Six cables hang in a free loop across a robot's waist. At each end of the loop they must be held so that the waist's movement never pulls on a plug.

- Cables, side by side at 9.5 mm pitch: 8, 8, 6, 4, 8 and 8 mm in diameter, with rubber jackets.
- They lie on a flat metal face. At one end of the loop this is the edge of a plate, only 8 mm thick.
- Two M3 threads in that face, 64 mm apart, centred on the row.
- All six must be gripped, the thin ones too, without being crushed.
- Finished cables with plugs on both ends have to go in and come out.
- The same piece should serve both ends: two per robot, 80 a year.

One bar across all six cables, pressed down by the two screws, needs no threading of plugs: the cables are laid on the face and the bar goes over them. It is 72 × 8 × 11.5 mm, as deep as the narrower seat.

Each cable has its own channel, open toward the face and rounded to its diameter. The channels are 7.5, 5.5 and 3.6 mm high for the 8, 6 and 4 mm cables. So the 4 mm cable is squeezed by 0.4 mm and the thicker ones by 0.5 mm, and the bar seats on the metal before anything is crushed. A flat bar would hold only the thickest.

A squeeze of only 0.2 mm would be too slight to rely on. The diameter of a rubber-jacketed cable commonly varies by 0.2 mm or more, and an 8 mm cable that measures 7.8 mm would only touch the top of a 7.8 mm channel and could slide. In these channels a cable that is 0.2 mm thin is still squeezed by 0.2 to 0.3 mm, and the corners beside the face leave room for the rubber that is pressed aside.

Between two 8 mm cables the pitch leaves a 1.5 mm wall, and 4 mm stays above them as the beam between the screws. It is printed in tough resin with the channels upright, so they need no support inside. M3 × 16 screws pass through the full height and have 4.5 mm of thread.

CAD program (FreeCAD, mm):

```python
"""Loom clamp. Presses the cables, which run along y, on the face z = 0."""

import FreeCAD as App
import Part
from FreeCAD import Vector

CLEAR = {3: 3.4}

TRUNK_D = 8
LEAD_D = 6
SIGNAL_D = 4
LOOM = (TRUNK_D, TRUNK_D, LEAD_D, SIGNAL_D, TRUNK_D, TRUNK_D)  # the cables that cross the waist, side by side
LOOM_PITCH = 9.5
LOOM_GRIP = {TRUNK_D: 0.5, LEAD_D: 0.5, SIGNAL_D: 0.4}  # each channel is so much lower than its cable is thick: one that is 0.2 thin is still held
LOOM_SPOTS = [((k - (len(LOOM) - 1) / 2) * LOOM_PITCH, d / 2 - LOOM_GRIP[d]) for k, d in enumerate(LOOM)]
SCREW_D = 3
SCREW_GRIP = 11.5
SCREW_XS = (-32, 32)


def channel(x, rise, d):
    """A round-topped channel along y, open at the bottom."""
    r = d / 2
    a, b = Vector(x - r, -5, -d), Vector(x - r, -5, rise)
    c, e = Vector(x + r, -5, rise), Vector(x + r, -5, -d)
    wire = Part.Wire([
        Part.LineSegment(a, b).toShape(),
        Part.Arc(b, Vector(x, -5, rise + r), c).toShape(),
        Part.LineSegment(c, e).toShape(),
        Part.LineSegment(e, a).toShape(),
    ])
    return Part.Face(wire).extrude(Vector(0, 10, 0))


clamp = Part.makeBox(72, 8, SCREW_GRIP, Vector(-36, -4, 0))
for d, (x, rise) in zip(LOOM, LOOM_SPOTS):
    clamp = clamp.cut(channel(x, rise, d))
for x in SCREW_XS:
    clamp = clamp.cut(Part.makeCylinder(CLEAR[SCREW_D] / 2, SCREW_GRIP + 2, Vector(x, 0, -1)))

result = clamp
Part.show(result)
```
